The long member of a dustpan's handle, between the pan's yoke and the hand grip. Take the centre of its lower end as datum.

Below, two 7 mm steel wires enter side by side for 22 mm; they must neither turn nor pull out. That end lies 67.5 mm from a pivot which is 29 mm above the floor, and the handle rests 19° from upright. The grip adds 2.5 mm on top, and its highest point should stand 750 to 920 mm above the floor. The grip covers the upper 137.5 mm and has an arm to the rear, 23.5 mm below your top. It must not twist on you.

A lid with a 26 mm wide slot slides along you from the lower end upward, and climbs that end at each opening. Expect a 100 N pull and 9.3 Nm of bending fore and aft. Damp, visible, carried all day. 20,000 a year.

Two 7 mm wires need a bore of at least 14 mm, so stock 16 × 0.9 mm welded tube in S235 fits, with 14.2 mm. It is sawn to 775 mm, which puts the handle's top at about 831 mm.

The foot is crimped into a figure of eight, whose dent between the wires stops them from turning. A weld at the mouth holds them against the pull, and chrome follows. The section keeps the tube's girth all along, so the wall is bent and not stretched. Above the wires it opens into an oval 19.4 mm wide, which clears the lid's slot by 3.3 mm each side. It then eases to round over 22 mm, because the lid climbs this taper.

The weakest place is the hollow dent just above the wires: 9.3 Nm / 80 mm³ gives about 115 MPa.

A 3.3 mm hole through the left wall, 45 mm below the top, takes a rivet that keys the grip. The arm leaves that side free for tools.

The model, in CadQuery:

```python
"""Tube."""

from math import cos, radians, sin, tan
import cadquery as cq

WIRE_D = 7
TUBE_D, TUBE_WALL, TUBE_L = 16, 0.9, 775
CRIMP_L, DENT_END, CRIMP_TAPER = 22, 6, 22  # the stems fill the crimp's length; the taper is gentle, as the lid's tongue climbs it
STEM_X, STEM_WRAP = 4.8, 56  # the foot is dented into a figure of eight, which wraps each stem so far past its crown
EIGHT, OVAL, ROUND = (STEM_X, WIRE_D / 2 + TUBE_WALL, STEM_WRAP), (5.1, 4.6, -5), (0, TUBE_D / 2, -30)
TUBE = [(0, *EIGHT), (CRIMP_L, *EIGHT), (CRIMP_L + DENT_END, *OVAL), (CRIMP_L + DENT_END + CRIMP_TAPER, *ROUND)]
GRIP_D = 21
RIVET_DOWN, RIVET_HOLE = 45, 3.3  # a flush rivet on the left, where the arm leaves room for drill and riveter, keys the grip; its hole is drilled through both once the grip is home
RIVET_X = GRIP_D / 2 - 0.2


def toward(angle):
    return cq.Vector(cos(radians(angle)), sin(radians(angle)))


def tube_form(wall):
    """The tube's outside, or with a wall its bore: round above, crimped on the two stems below."""
    form = cq.Workplane("XY")
    for height, centre, radius, past in TUBE[:-1]:
        x, y, _ = (cq.Vector(centre, 0) + toward(90 + past) * (radius - wall)).toTuple()
        side = centre + radius - wall
        dent = y - x * tan(radians(past / 2))
        form = (
            form.copyWorkplane(cq.Workplane("XY", origin=(0, 0, height)))
            .moveTo(x, -y)
            .threePointArc((side, 0), (x, y))
            .threePointArc((0, dent), (-x, y))
            .threePointArc((-side, 0), (-x, -y))
            .threePointArc((0, -dent), (x, -y))
            .close()
        )
    # the round section is one full circle, whose seam sets where the taper's faces divide
    height, _, radius, past = TUBE[-1]
    top = cq.Plane(origin=(0, 0, height), xDir=toward(past - 90), normal=(0, 0, 1))
    form = form.copyWorkplane(cq.Workplane(top)).circle(radius - wall).loft(ruled=True)
    return form.faces(">Z").wires().toPending().extrude(TUBE_L - height)


def rivet_place(tube_top):
    """The middle of the rivet's head, where the tube's top lies at that height."""
    return (-RIVET_X, 0, tube_top - RIVET_DOWN)


rivet_hole = cq.Workplane("YZ", origin=rivet_place(TUBE_L)).circle(RIVET_HOLE / 2).extrude(GRIP_D / 2)

result = tube_form(0).cut(tube_form(TUBE_WALL)).cut(rivet_hole)
```
